- Sliding floor under a rod, above a finger's middle bone, in a linkage that measures joint angles.
- Datum: z = 0 is the rod's underside, x along the rod toward the wrist.
- The rod is 3 mm wide and runs out far beyond both ends.
- A guide block sits on top, 9 long (x = ±4.5), from y = -2.85 to 7. It leaves the rod 0.12 mm of height play.
- A saddle lies 1 mm below the rod. A rib on it can back this part along the rod from x = -12.5 to 8.5.
- One M1.6 screw passes up at (0, 3.4), and a 1.2 mm dowel at (-3.4, 0).
- The finger loads it with up to 20 N; the rod must not tilt or jam.
- Grease is ruled out. 40 pieces a year.

The guide's roof is only 9 mm long. With a floor of the same length, 0.12 mm of play would let the rod tilt by 0.76°. I run the floor on under the rod, from x = -12.5 to 8.5. The rod then rests on a floor end and on the far edge of the roof, 17 or 13 mm apart, and tilts by at most 0.53°.

The extensions are 2.6 mm wide, narrower than the rod, so they add no width to the finger. Beneath the block the plate keeps the block's outline.

It fills the 1 mm between rod and saddle, so it is a flat piece, milled from PTFE-filled acetal sheet that slides dry. It must not be laser cut, as hot PTFE gives off toxic fumes, hydrogen fluoride among them. A 1 mm cutter leaves a radius of 0.5 mm in the four inner corners beside the extensions, where it touches nothing. The holes are 1.8 mm for the screw and 1.5 mm for the dowel, both loose, as other pieces locate those.

The part in build123d (millimetres):

```python
"""Tip floor. What a guide is screwed down on: the rod's fourth sliding face."""

from collections import namedtuple
from build123d import *

EDGE_R = 0.6
M16_CLEAR = 1.8
CHANNEL_W = 3.1
GUIDE_WALL = 1.3
FLOOR_T = 1
GUIDE_NEAR = -CHANNEL_W / 2 - GUIDE_WALL
Seat = namedtuple("Seat", "name length span reach screws dowels")  # the block's length and sides; reach: the ends of its bearing
TIP_SEAT = Seat("Tip", 9, (GUIDE_NEAR, 7), (-12.5, 8.5), [(0, 3.4)], [(-3.4, 0)])
DOWEL_CLEAR = 1.5
KEEL_W = 2.6


def rounded(corners):
    """A sketch through (x, y, radius) corners."""
    with BuildSketch() as outline:
        with BuildLine():
            Polyline(*[c[:2] for c in corners], close=True)
        make_face()
        for x, y, radius in corners:
            if radius:
                fillet(outline.vertices().sort_by_distance((x, y, 0))[0], radius)
    return outline.sketch if outline.sketch.face().normal_at().Z > 0 else Sketch([-outline.sketch.face()])


def guide_outline(seat):
    """A block's plan. A tip's guide has a thin wall on one side of the rod, and is screwed down on the other."""
    end, (near, far) = seat.length / 2, seat.span
    return rounded([(-end, near, EDGE_R), (end, near, EDGE_R), (end, far, EDGE_R), (-end, far, EDGE_R)])


seat = TIP_SEAT

with BuildPart() as floor:
    with BuildSketch():
        add(guide_outline(seat))
        with Locations((sum(seat.reach) / 2, 0)):
            RectangleRounded(seat.reach[1] - seat.reach[0], KEEL_W, EDGE_R)
        with Locations(*seat.screws):
            Circle(M16_CLEAR / 2, mode=Mode.SUBTRACT)
        with Locations(*seat.dowels):
            Circle(DOWEL_CLEAR / 2, mode=Mode.SUBTRACT)
    extrude(amount=-FLOOR_T)

result = floor.part
```
